We need the outer skin of a sealed inline fuse for solar cables. It is the second barrier against water, the second layer of insulation at 1000 V DC, and the place where people hold the unit.

Positions are from the middle of the fuse, halfway between the rear faces of the two end housings. The skin covers a rigid core of glass-filled PBT that is 17 mm across out to 27 mm each way, then tapers to 15.4 mm at 32 mm. From 32 to 34 mm a polycarbonate neck, 13 mm across, lies bare. At 34 mm stands the flat rear face of a polycarbonate end housing, 18.8 mm across. The skin must seal to neck and face.

Leave room for a rating text of about 25 x 10 mm and a date mark. Stay within 25 mm across, and keep it light, since the unit hangs in its cable. Outdoors, -40 to +50 °C, sun and rain, self-extinguishing. 50,000 a year.

The skin has to stick to polycarbonate and stay tight as the unit warms and cools, so I choose TPU in a flame-retardant outdoor grade and injection mould it directly round the finished core. A separate sleeve would need its own seals.

At each end the TPU fills the 2 mm of bare neck and lies against the housing's rear face. These are the bonds that keep water out. The ends finish in cuffs 19.2 mm across.

The barrel is 21 mm across for 51 mm, which puts 2 mm over the core. Going out to 25 mm would add about 9 g and no function. Toward the ends it tapers to 18.8 mm, and the skin is thinnest there, about 1.2 mm at one end.

The rating panel is 29.5 x 12 mm in two fields, with a round date field of 8.4 mm beside it. Both are sunk only 0.3 mm and follow the barrel's curve, so 1.7 mm remains beneath them.

The part in build123d (millimetres):

```python
"""Overmould."""

from build123d import *

DRAFT = 1
ROOT_R = 0.35
BODY_D, FLATS, SLEEVE_D = 18.8, 11, 12
BAND_L, BASE_L = 0.9, 12
GRIP_D, GRIP_FROM, GRIP_TO = 15, 5.8, 9.5
POCKET_OUT, POCKET_R = 7.3, 0.5
POCKET_FLOOR = 2.2  # above the axis
SHORT_POCKET = [(3.6, POCKET_OUT), (3.6, 6.4), (5.2, 5.4), (10.2, 5.4), (10.2, POCKET_OUT)]
SPIGOT_D, SPIGOT_L, REAR_CONE = 13, 19, 0.1  # reaches over the fuse's cap; thick, to bear the first shot
RIB_D, RIB_ROOT, RIB_TOP, RIB_AT = 14.6, 1.8, 1.2, (-7.5, -13)  # take the pull
KEY_W = 2  # four keys between the ribs keep the housing from turning
MALE_L = 37.5
EDGE_R = 0.2
SPAN = 68  # between the housings' rear faces
BARREL_D, BARREL_L, BARREL_AT, TAPER_L, TAPER_R = 21, 51, -1.5, 5, 3
LAND_D, CUFF_D, CUFF_L = 18.8, 19.2, 1.5
PANEL_AT, PANEL_L, PANEL_W, PANEL_R = -6.5, 29.5, 12, 2.5
PANEL_BAR_AT, PANEL_BAR_W = -5.3, 0.5
DATE_AT, DATE_D, DATE_HUB_D, FIELD_DEPTH = 12.8, 8.4, 4.4, 0.3
UNDER_D, UNDER_END_D, UNDER_TAPER_L, NECK_L = 17, 15.4, 5, 2
LEFT = Pos(-SPAN / 2, 0, 0) * Rot(0, 0, 180)
RIGHT = Pos(SPAN / 2, 0, 0)


def round_body(stations):
    """A solid about x through the stations (x, diameter); a third figure rounds that corner."""
    with BuildPart() as body:
        with BuildSketch() as section:
            Polygon((stations[0][0], 0), *[(x, d / 2) for x, d, *_ in stations if d], (stations[-1][0], 0), align=None)
            for x, d, *radius in stations:
                if radius:
                    fillet(section.vertices().sort_by_distance((x, d / 2, 0))[0], *radius)
        revolve(axis=Axis.X)
    return body.part


def pockets(outline):
    """Four drafted coring pockets: one each side of the axis, in both flats."""
    with BuildPart() as cut:
        with BuildSketch(Plane.XY.offset(FLATS / 2)) as plan:
            Polygon(*outline, align=None)
            fillet(plan.vertices(), POCKET_R)
        extrude(amount=FLATS / 2 - POCKET_FLOOR, dir=(0, 0, -1), taper=DRAFT)
        fillet(cut.edges().group_by(Axis.Z)[0], ROOT_R)
        mirror(about=Plane.XZ)
        mirror(about=Plane.XY)
    return cut.part


def housing_blank():
    """What both housings share: body with flats, waisted grip, sleeve, and spigot with ribs and keys."""
    with BuildPart() as blank:
        add(round_body([(BAND_L, BODY_D), (MALE_L, BODY_D)]))
        Box(2 * MALE_L, 2 * BODY_D, FLATS, mode=Mode.INTERSECT)
        add(round_body([(-SPIGOT_L, SPIGOT_D), (-REAR_CONE, SPIGOT_D, ROOT_R), (0, BODY_D), (BAND_L, BODY_D),
                        (GRIP_FROM, GRIP_D), (GRIP_TO, GRIP_D), (BASE_L, SLEEVE_D), (MALE_L, SLEEVE_D)]))
        with Locations(*[(x, 0, 0) for x in RIB_AT]):
            add(round_body([(-RIB_ROOT / 2, SPIGOT_D), (-RIB_TOP / 2, RIB_D), (RIB_TOP / 2, RIB_D), (RIB_ROOT / 2, SPIGOT_D)]))
        with BuildSketch(Plane.YZ.offset(RIB_AT[1])):
            Rectangle(BODY_D, KEY_W)
            Rectangle(KEY_W, BODY_D)
            Circle(RIB_D / 2, mode=Mode.INTERSECT)
        extrude(amount=RIB_AT[0] - RIB_AT[1])
        add(pockets(SHORT_POCKET), mode=Mode.SUBTRACT)
    return blank.part


def undermould_outside():
    end = SPAN / 2 - NECK_L
    return round_body([(-end, UNDER_END_D, EDGE_R), (UNDER_TAPER_L - end, UNDER_D), (end - UNDER_TAPER_L, UNDER_D), (end, UNDER_END_D, EDGE_R)])


def overmould_outside():
    left, right, end = BARREL_AT - BARREL_L / 2, BARREL_AT + BARREL_L / 2, SPAN / 2
    with BuildPart() as barrel:
        add(round_body([(-end, CUFF_D), (CUFF_L - end, CUFF_D), (CUFF_L - end, LAND_D), (left - TAPER_L, LAND_D, TAPER_R), (left, BARREL_D),
                        (right, BARREL_D), (right + TAPER_L, LAND_D, TAPER_R), (end - CUFF_L, LAND_D), (end - CUFF_L, CUFF_D), (end, CUFF_D)]))
        # sunken rating panel in two fields, and round date field with its hub
        with BuildPart(mode=Mode.SUBTRACT):
            with BuildSketch():
                with Locations((PANEL_AT, 0)):
                    RectangleRounded(PANEL_L, PANEL_W, PANEL_R)
                with Locations((PANEL_BAR_AT, 0)):
                    Rectangle(PANEL_BAR_W, PANEL_W, mode=Mode.SUBTRACT)
                with Locations((DATE_AT, 0)):
                    Circle(DATE_D / 2)
                    Circle(DATE_HUB_D / 2, mode=Mode.SUBTRACT)
            extrude(amount=BARREL_D)
            Cylinder(BARREL_D / 2 - FIELD_DEPTH, SPAN, rotation=(0, 90, 0), mode=Mode.SUBTRACT)
    return barrel.part


with BuildPart() as over:
    add(overmould_outside())
    add([undermould_outside(), LEFT * housing_blank(), RIGHT * housing_blank()], mode=Mode.SUBTRACT)

result = over.part
```
